- Side wall of a tracked robot's welded hull; carries the running gear. Same hole pattern left and right.
- Datum: nose end, underside of hull (along, up), mm.
- Belly: 4 mm steel sheet, 985 long, outer bend radius 8. Deck underside: 124 up at the nose, rising to 203 at 186, then level.
- Track drive at (70, 62): spigot 100, six M6 on a 120 circle.
- Three wheel brackets at 343, 582.5 and 824 along: M8 screws from inside at ±11, 51 up, and on centre, 18 up.
- Two stub axles at (715, 27) and (250, 120): spigot 30, four M8 at radius 30, at -15°, 55°, 125°, 195°. Each has an 8 mm tapped steel doubler inside.
- Cable gland M12x1 at (330, 115); M4 at (579 ± 32, 160).
- Load: 6 kN along the hull on the second stub, 96 outboard.
- Wet, dirty. 20 a year.

The wall must weld to a steel belly and deck, so it is S235 plate, 6 mm thick, laser-cut flat; the small holes are drilled and tapped.

The worst load is the stub's: 6 kN × 96 mm = 576 Nm. The plate alone would take that on a small ring of screws, so it works together with the doubler, 14 mm in all.

The lower corners have a radius of 8 to follow the belly's bends, which leaves an even weld seam. The top edge follows the underside of the deck, down to the nose.

Spigot holes are 0.5 larger than their spigots. M8 holes are 9 mm clear, since their threads lie in the brackets and doublers. The M6, M12 and M4 threads are in the plate itself.

Every hole goes straight through and nothing is folded, so one blank serves both sides.

The model, in build123d:

```python
"""Hull side. x runs from the nose end; y runs up from the ground, so the hull's underside, the brief's datum, is at y = 135."""

from math import cos, dist, radians, sin, tan
from build123d import *

def polar(radius, angle, centre=(0, 0)):
    return centre[0] + radius * cos(radians(angle)), centre[1] + radius * sin(radians(angle))


def ring(diameter, count, start=0, centre=(0, 0)):
    return [polar(diameter / 2, start + 360 * k / count, centre) for k in range(count)]


def grid(first, second):
    return [(a, b) for a in first for b in second]


def both(value, middle=0):
    return middle - value, middle + value


CLEAR = {3: 3.4, 4: 4.5, 5: 5.5, 6: 6.6, 8: 9, 10: 11, 12: 12.5}
HULL_LENGTH = 985
HULL_BOTTOM = 135
DECK_Z = 343
SIDE_T, BELLY_T, DECK_T = 6, 4, 5
NOSE_LENGTH, NOSE_SLOPE = 185, 23
NOSE_Z = DECK_Z - NOSE_LENGTH * tan(radians(NOSE_SLOPE))
TRAY_Y = 579
LUG_SCREWS = grid(both(32), (0,))
WALL_BLOCK = (TRAY_Y, 295)
BELT_T = 8
CLEAT_HEIGHT = 15
BIG_R = 80
SMALL_R = 48
BELT_FLOOR = CLEAT_HEIGHT + BELT_T
SPROCKET = (70, 197)
FRONT_BIG, REAR_BIG = (240, BELT_FLOOR + BIG_R), (926, 128)
ROAD = [(y, BELT_FLOOR + SMALL_R) for y in (418, 520, 645, 757)]
FORK_Z = 105
ROCKERS = {"front": ((343, FORK_Z), FRONT_BIG, ROAD[0]), "middle": ((582.5, FORK_Z), ROAD[1], ROAD[2]), "rear": ((824, FORK_Z), ROAD[3], REAR_BIG)}
FORK_SCREWS = [(-11, 81), (11, 81), (0, 48)]
LEVER_PIVOT = (715, 162)
CYLINDER_POST = (250, 255)
STUB_SCREWS = [polar(30, angle) for angle in (-15, 55, 125, 195)]
CYLINDER_GLAND = (330, 250)
DRIVE_SPIGOT = 100
DRIVE_SCREWS = ring(120, 6)
CUT = Mode.SUBTRACT
HANGING = (Align.CENTER, Align.CENTER, Align.MAX)


def closed(arcs):
    """A sketch through arcs (start, middle, end), joined by straight lines."""
    with BuildSketch(mode=Mode.PRIVATE) as sketch:
        with BuildLine():
            for (start, middle, end), following in zip(arcs, arcs[1:] + arcs[:1]):
                if dist(start, end) > 1e-6:
                    ThreePointArc(start, middle, end)
                if dist(end, following[0]) > 1e-6:
                    Line(end, following[0])
        make_face()
    return sketch.sketch


def outline(*corners):
    """A sketch through corners (x, y) or (x, y, radius)."""
    points, arcs = [Vector(*c[:2]) for c in corners], []
    for k, here in enumerate(points):
        radius = corners[k][2] if len(corners[k]) > 2 else 0
        back, on = (points[k - 1] - here).normalized(), (points[(k + 1) % len(points)] - here).normalized()
        arc = [here] * 3
        if radius:
            half = radians(back.get_angle(on)) / 2
            arc = [here + back * (radius / tan(half)), here + (back + on).normalized() * (radius / sin(half) - radius), here + on * (radius / tan(half))]
        arcs.append([(p.X, p.Y) for p in arc])
    return closed(arcs)


def slab(sketch, start, end, mode=Mode.ADD, on=Plane.XY):
    extrude(on.offset(start) * sketch, amount=end - start, dir=on.z_dir, mode=mode)


def face(way, at, points=((0, 0),), about=(0, 0)):
    """Places on a face that looks along "+x", "-y" and so on; the points name the two other axes in their order."""
    axis, normal = "xyz".index(way[1]), [0, 0, 0]
    normal[axis] = 1 if way[0] == "+" else -1
    moved = [(a + about[0], b + about[1]) for a, b in points]
    return [Plane((*p[:axis], at, *p[axis:]), x_dir=(0, 1, 0) if axis == 0 else (1, 0, 0), z_dir=normal).location for p in moved]


def drilled(places, diameter, depth):
    with Locations(*places):
        Cylinder(diameter / 2, depth, align=HANGING, mode=CUT)


def under_deck(y):
    return min(DECK_Z - DECK_T, NOSE_Z + y * tan(radians(NOSE_SLOPE)) - DECK_T / cos(radians(NOSE_SLOPE)))


NOSE_KNEE = NOSE_LENGTH + DECK_T * tan(radians(NOSE_SLOPE / 2))

with BuildPart() as side:
    slab(outline((0, HULL_BOTTOM, 2 * BELLY_T), (HULL_LENGTH, HULL_BOTTOM, 2 * BELLY_T), (HULL_LENGTH, DECK_Z - DECK_T), (NOSE_KNEE, DECK_Z - DECK_T, DECK_T), (0, under_deck(0))), 0, SIDE_T)
    drilled(face("+z", SIDE_T, [SPROCKET]), DRIVE_SPIGOT + 0.5, SIDE_T)
    drilled(face("+z", SIDE_T, DRIVE_SCREWS, SPROCKET), 6, SIDE_T)
    for pivot, _, _ in ROCKERS.values():
        drilled(face("+z", SIDE_T, FORK_SCREWS, pivot), CLEAR[8], SIDE_T)
    for centre in (LEVER_PIVOT, CYLINDER_POST):
        drilled(face("+z", SIDE_T, STUB_SCREWS, centre), CLEAR[8], SIDE_T)
        drilled(face("+z", SIDE_T, [centre]), 30.5, SIDE_T)
    drilled(face("+z", SIDE_T, [CYLINDER_GLAND]), 12, SIDE_T)  # gland for the cylinder's lead
    drilled(face("+z", SIDE_T, LUG_SCREWS, WALL_BLOCK), 4, SIDE_T)  # for the fuses or the terminals

result = side.part
```
